- Closes a small quadcopter from below and holds its slide-in battery.
- Datum: aircraft centre on the floor; x to the tail, z up. Stay above z = 0.
- Shell rim at z = 19.5, from x = -43 to 58, 36.3 wide amidships. Bosses at (-32, ±8) and (52.6, ±4.5) take 1.4 x 5 screws from below.
- Battery: 22.8 wide (26.7 behind x = 46.8), z = 1.85 to 14.05 (15.25 at y = 8.3), enters from the tail, often tilted. Two sprung barbs reach down to z = 0.65, rear faces at x = 43.5. To free them, a thumb presses the latch up from below, between them at x = 43.5.
- Battery plug: centre z = 11.25, side grooves 1.2 wide from x = -22.8. The shell holds its upper half.
- The camera's underside needs a stop at x = -43, z = 25.15.
- Bumps: 225 m/s² on the 18 g battery, 4 N.
- Moulds without side cores. Mass is critical.
- 200,000 a year.

The belly has to be light, tough and full of undercuts that a straight-pull mould cannot normally make. I mould it in polypropylene with 0.75 mm walls.

Three guides a side hold the battery with 0.25 mm of side play. Their 1.6 mm lips leave 0.2 mm over it, and the rear half of each lip is a ramp that takes in a tilted pack. The mould reaches under the lips through windows in the floor, so it needs no side cores.

A sill across the floor stops the barbs. They overlap it by 1.15 mm over two widths of 2.2 mm, so 4 N presses with only 0.8 MPa.

A two-pronged fork enters the plug's grooves from below. The camera's stop stands 5.65 mm above the rim, so two struts brace it against the front screw posts. Nine slots in the floor save about 0.4 g.

The part in build123d (millimetres):

```python
"""Belly."""

import math
from functools import cache
from build123d import *

WALL, THIN_WALL = 0.8, 0.75  # polypropylene: the guides, the lips and the battery's lid; the belly's skin
DRAFT = 0.7
PLAY = 0.25
LOW = (Align.CENTER, Align.CENTER, Align.MIN)
SIDES = (-1, 1)
RIM_Z = 19.5
WAIST_Z = 26.5
FLANKS = [
    (-64, 11.9, 31, 2.4, 11, 44, 9),
    (-55, 15, 30, 1.8, 12.2, 45.5, 10.5),
    (-46, 16.9, 27, 0.4, 12.7, 46, 11.7),
    (-37, 17.8, WAIST_Z, 0.25, 12.8, 46, 12.5),
    (-28, 18.1, WAIST_Z, 0.25, 12.6, 45.4, 13),
    (-19, 18.3, WAIST_Z, 0.25, 12.4, 44.8, 13.2),
    (-10, 18.4, WAIST_Z, 0.25, 12.2, 43.9, 13.2),
    (-1, 18.4, WAIST_Z, 0.25, 12.1, 42.7, 13.2),
    (8, 18.4, WAIST_Z, 0.25, 12, 41.3, 13.2),
    (17, 18.3, WAIST_Z, 0.25, 11.9, 39.7, 13.2),
    (26, 18.1, WAIST_Z, 0.25, 11.7, 37.8, 13.2),
    (35, 17.7, WAIST_Z, 0.25, 11.4, 35.8, 13.2),
    (44, 16.6, WAIST_Z, 0.25, 10.9, 33.8, 13.1),
    (53, 14.7, WAIST_Z, 0.25, 10.3, 32, 12.8),
    (62, 11.8, WAIST_Z, 0.25, 9, 31, 11),
]
CROWN_Y = 20
KEEL_Z = 0.5
KEEL = [(-43.3, 24, 5), (-42.6, 10.2, 5), (-22, KEEL_Z, 0), (49.5, KEEL_Z, 2), (55.4, 10, 3.5), (59.3, 24, 7)]  # x, z, fall
KEEL_ROUNDS = (4, 14, 2.5, 25)
LOCATORS = [(-13, 16.8), (13, 16.8)]
PIVOT = (-48.5, 0, 34.8)
TILT = 60
HEAD_H = 19.2
STOP = Vector(PIVOT[0], PIVOT[2]) + Vector(-5.6, -HEAD_H / 2).rotate(Axis.Z, TILT)  # x and z of the edge that the lowered camera lies on
CLEAR_D = 1.7
LEDGE_T = 1.2
CHIN_SCREWS = [(-32, s * 8) for s in SIDES]
TAIL_SCREWS = [(52.6, s * 4.5) for s in SIDES]
RAIL_Y, RAIL_W, RAIL_H = 9.2, 1, 0.5
BAY_FLOOR = KEEL_Z + WALL + RAIL_H
PACK_FRONT = -20
PACK_W, PACK_H, PACK_Z = 22.8, 12.2, BAY_FLOOR + 0.05  # the cell has room to swell under its leads
TRAY_TOP = PACK_Z + PACK_H - WALL
CODE_Y, CODE_H = 8.3, 1.2  # a rib on the lid lets the pack in one way up only
LATCH_W = 16
BARB_X = 43.5
BARB_L = 3
BARB_PLAY = 0.3
THUMB_X = 43.5
THUMB_W = 11
THUMB_L = 12
GUIDES_X, GUIDE_L, GUIDE_LIP, RAMP_L, RAMP = (-13, 12, 39), 6, 1.6, 3, 26
BAY_Y, BAY_TOP = PACK_W / 2 + PLAY, PACK_Z + PACK_H + 0.2
MOUTH_X, HOOD_X = 46.3, 53  # where the bay's floor and jambs end, and where its roof begins to flare
CONTACT_W = 7
CONTACT_H = 4
CONTACT_FLANGE = 0.8
CONTACT_Z, CONTACT_X = TRAY_TOP - CONTACT_H / 2, PACK_FRONT - CONTACT_FLANGE  # where plug and socket meet
BULKHEAD_X, BULKHEAD_T, BULKHEAD_W = CONTACT_X - CONTACT_FLANGE, 1.2, 11.4
VENT_X, VENT_L, VENT_W = 9.5, 15.5, 4.2


def post(at, d, z_end, z_root):
    """A round boss, d across at its free end, that grows with the draft toward its root."""
    grow = abs(z_root - z_end) * math.tan(math.radians(DRAFT))
    low, high = (d / 2, d / 2 + grow) if z_root > z_end else (d / 2 + grow, d / 2)
    with BuildPart() as boss:
        with Locations((*at, min(z_end, z_root))):
            Cone(low, high, abs(z_root - z_end), align=LOW)
    return boss.part


def rib(x0, x1, y0, y1, z_end, z_root):
    """A rib of the given plan at its free end, that grows with the draft toward its root."""
    grow = abs(z_root - z_end) * math.tan(math.radians(DRAFT))
    length, width = abs(x1 - x0) + 2 * grow, abs(y1 - y0) + 2 * grow
    with BuildPart() as web:
        with Locations(((x0 + x1) / 2, (y0 + y1) / 2, (z_end + z_root) / 2)):
            Wedge(length, abs(z_end - z_root), width, grow, grow, length - grow, width - grow, rotation=(math.copysign(90, z_end - z_root), 0, 0))
    return web.part


def block(x0, x1, y0, y1, z0, z1):
    with BuildPart() as box:
        with Locations(((x0 + x1) / 2, (y0 + y1) / 2, (z0 + z1) / 2)):
            Box(abs(x1 - x0), abs(y1 - y0), abs(z1 - z0))
    return box.part


def across(outline, y0, y1):
    """A side outline of (x, z) points, extruded from y0 to y1."""
    with BuildPart() as prism:
        with BuildSketch(Plane.XZ.offset(-y0)):
            with BuildLine():
                Polyline(outline, close=True)
            make_face()
        extrude(amount=y1 - y0, dir=(0, 1, 0))
    return prism.part


def lengthwise(outline, x0, x1):
    """A cross section of (y, z) points, extruded from x0 to x1."""
    with BuildPart() as prism:
        with BuildSketch(Plane.YZ.offset(x0)):
            with BuildLine():
                Polyline(outline, close=True)
            make_face()
        extrude(amount=x1 - x0, dir=(1, 0, 0))
    return prism.part


def flank_section(x, side):
    """The section at x whose two flanks run through the (y, z) points of side."""
    with BuildSketch(Plane.YZ.offset(x)) as section:
        with BuildLine():
            for s in SIDES:
                add(Edge.make_spline([Vector(s * y, z) for y, z in side], parameters=list(range(len(side)))))
            for y, z in (side[0], side[-1]):
                Line((-y, z), (y, z))
        make_face()
    return section.sketch


def plug_fork(way, root):
    """Two prongs from root that enter the bay plug's grooves, to its middle: the shell's from above (way 1), the belly's from below (-1)."""
    x, tip, back, neck = BULKHEAD_X - BULKHEAD_T / 2, CONTACT_Z + way * 0.1, CONTACT_Z + way * (CONTACT_H / 2 + 0.03), CONTACT_W / 2 + 0.08
    with BuildPart() as fork:
        add(rib(x - BULKHEAD_T / 2 + 0.08, x + BULKHEAD_T / 2 - 0.08, -BULKHEAD_W / 2, BULKHEAD_W / 2, tip, root))
        chamfer(fork.faces().sort_by(Axis.Z)[0 if way > 0 else -1].edges().filter_by(Axis.Y), 0.25)
        seat = [(neck, back), (neck, tip + way * 0.5), (neck + 0.5, tip - way * 0.1)]
        add(lengthwise(seat + [(-y, z) for y, z in seat[::-1]], x - 2, x + 2), mode=Mode.SUBTRACT)
    return fork.part


@cache
def hull(depth=0):
    """The belly under the rim: its outside, or with depth 1 the room in it."""
    wall, sections, ends = THIN_WALL * depth, [], []
    for x, wide, _, tuck, _, _, keel in FLANKS:
        rim = wide - min(tuck, 0.8)
        drops = [k / 5 - 0.1 for k in range(7)]
        sections.append(flank_section(x, [(rim - (rim - keel) * (0.3 * d + 0.7 * d * d) - wall * (1 + 0.1 * d), RIM_Z - d * (RIM_Z - KEEL_Z)) for d in drops[::-1]]))
    for y in (-CROWN_Y, 0, CROWN_Y):
        with BuildSketch(Plane.XZ.offset(y)) as outline:
            Polygon(*[(x - math.copysign(fall if y else 0, x), z) for x, z, fall in KEEL], align=None)
            for corner, radius in zip(outline.vertices().sort_by(Axis.X)[1:-1], KEEL_ROUNDS):
                fillet(corner, radius)
            if wall:
                offset(amount=-wall)
        ends.append(outline.sketch)
    with BuildPart() as keel_line:
        loft(ends)
    with BuildPart() as body:
        loft(sections)
        add(keel_line.part, mode=Mode.INTERSECT)
        split(bisect_by=Plane.XY.offset(RIM_Z + depth / 2), keep=Keep.BOTTOM)
        fillet([e for e in body.edges() if abs(e.center().Y) > 8 and e.bounding_box().min.Z < RIM_Z - 1], 1.6 - wall)
    return body.part


def bay_roof(x, lift=0.0):
    """All that lies under the bay's roof, which flares toward the tail from x on."""
    top = BAY_TOP + lift
    return across([(-70, -5), (70, -5), (70, top + (70 - x) * math.tan(math.radians(RAMP))), (x, top), (-70, top)], -25, 25)


def mouth():
    """The open place under the tail, where the pack's end stands out between the fingers."""
    return rib(MOUTH_X, 69, -20, 20, BAY_TOP + 4, -1) & bay_roof(HOOD_X)


def guide(x, s):
    """A wall beside the pack and a lip over it, whose rear half is a ramp; its window cuts the lip's underside."""
    return rib(x - GUIDE_L / 2, x + GUIDE_L / 2, s * (BAY_Y - GUIDE_LIP), s * (BAY_Y + WALL), BAY_TOP + RAMP_L, KEEL_Z) & bay_roof(x + GUIDE_L / 2 - RAMP_L, WALL + 0.05)


def guide_windows():
    """Vents in the floor, through which the mould forms the lips of the guides."""
    half = GUIDE_L / 2 + 0.3
    return [rib(x - half, x + half, s * (BAY_Y - GUIDE_LIP - 0.3), s * BAY_Y, BAY_TOP + 2, -1) & bay_roof(x + GUIDE_L / 2 - RAMP_L) for x in GUIDES_X for s in SIDES]


def code_groove():
    """Lets the rib on the pack's lid pass under the tail; it flares as the roof does."""
    return rib(HOOD_X - 2, 60, CODE_Y - 1.4, CODE_Y + 1.2, BAY_TOP + 4, BAY_TOP - 1) & bay_roof(HOOD_X, CODE_H + 0.1)


def tail_recess():
    """Lets a driver up to the tail screws through the pack's passage."""
    x, y = TAIL_SCREWS[1]
    return rib(x - 2.3, x + 3, -y - 2.6, y + 2.6, RIM_Z - LEDGE_T, 5)


def stop_strut(s):
    """Braces the lowered camera's stop against the post of a chin screw."""
    start = Vector(STOP.X + 0.8, s * 2.1)
    way = Vector(CHIN_SCREWS[s > 0]) - start
    end, top = way.length - 2, STOP.Y - 0.4
    with BuildPart() as strut:
        add(across([(0, 0), (0, top), (0.6, top), (end - 1.5, RIM_Z - 0.2), (end, RIM_Z - 0.2), (end, 0)], -1, 1))
        add(rib(-1, end + 1, -0.35, 0.35, top, 0), mode=Mode.INTERSECT)
    return Location(start, (0, 0, math.degrees(math.atan2(way.Y, way.X)))) * strut.part


@cache
def make_belly():
    floor = KEEL_Z + WALL / 2
    struts = [stop_strut(s) for s in SIDES]
    tail_x, tail_y = TAIL_SCREWS[1]
    with BuildPart() as fittings:
        for s in SIDES:
            for x in GUIDES_X:
                add([guide(x, s), rib(x - 1.2, x - 0.5, s * (BAY_Y + 0.4), s * 20, BAY_TOP + WALL - 0.2, floor)])
            add(block(PACK_FRONT + 1, BARB_X + 1, s * (RAIL_Y - RAIL_W / 2), s * (RAIL_Y + RAIL_W / 2), floor, BAY_FLOOR))
            add(rib(MOUTH_X - 0.9, MOUTH_X + 0.8, s * BAY_Y, s * 20, BAY_TOP + WALL - 0.2, floor))  # jambs, and the lips that run on from them to the tail
            add(rib(MOUTH_X + 0.1, 60, s * (BAY_Y - GUIDE_LIP), s * 20, BAY_TOP + 4, BAY_TOP - 1) & bay_roof(HOOD_X, WALL + 0.05))
            for x, y in LOCATORS:
                add(rib(x - 1.5, x + 1.5, s * (y - 0.4), s * 20, RIM_Z, 8))
            add(rib(BULKHEAD_X - 5, BULKHEAD_X - 0.5, s * (BULKHEAD_W / 2 - 1), s * (BULKHEAD_W / 2 - 0.2), CONTACT_Z - CONTACT_H / 2, floor))
        add(plug_fork(-1, floor))
        sill = BARB_X + BARB_PLAY  # the latch's barbs catch on its front face
        add(across([(sill, floor), (sill, BAY_FLOOR), (MOUTH_X - 1, BAY_FLOOR), (MOUTH_X + 0.2, BAY_FLOOR - 0.55), (MOUTH_X + 0.2, floor)], -BAY_Y - 0.4, BAY_Y + 0.4))
        add([post(at, 4.7, RIM_Z, 0) for at in CHIN_SCREWS])
        add(rib(tail_x - 2, 60, -tail_y - 2.2, tail_y + 2.2, RIM_Z, BAY_TOP - 0.5))
        add([rib(-45, STOP.X + 1.5, -3, 3, RIM_Z, 8), *struts])
        add(hull(0.5), mode=Mode.INTERSECT)
    with BuildPart() as belly:
        add(hull())
        add(hull(1), mode=Mode.SUBTRACT)
        add(fittings.part)
        tongue = [(-1.5, 0), (1.5, 0), (1.5, 1), (1, 1.5), (-1, 1.5), (-1.5, 1)]
        tongues = [across([(x + u, RIM_Z + v) for u, v in tongue], s * y - 0.4, s * y + 0.4) for x, y in LOCATORS for s in SIDES]
        add([*tongues, rib(STOP.X, STOP.X + 1.3, -2.8, 2.8, STOP.Y, RIM_Z)])  # into the main shell's rim, and the camera's stop
        add([strut & block(-70, 0, -20, 20, RIM_Z, 30) for strut in struts])
        holes = [mouth(), tail_recess(), *guide_windows()]
        holes += [post(at, 3.1, RIM_Z - LEDGE_T, 0) for at in CHIN_SCREWS]
        holes += [post(at, CLEAR_D, RIM_Z + 1, RIM_Z - 2) for at in CHIN_SCREWS + TAIL_SCREWS]
        holes += [block(BARB_X - BARB_L - 0.3, sill, -LATCH_W / 2 - 0.3, LATCH_W / 2 + 0.3, 0, 3),  # latch window
                  block(THUMB_X - THUMB_L / 2, 60, -THUMB_W / 2, THUMB_W / 2, 0, 3),  # thumb notch
                  code_groove()]
        add(holes, mode=Mode.SUBTRACT)
        with BuildSketch():  # vents under the cell
            with Locations((VENT_X, 0)):
                with GridLocations(VENT_L + 2, VENT_W + 1.5, 3, 3):
                    SlotOverall(VENT_L, VENT_W)
        extrude(amount=2, mode=Mode.SUBTRACT)
    return belly.part


result = make_belly()
```
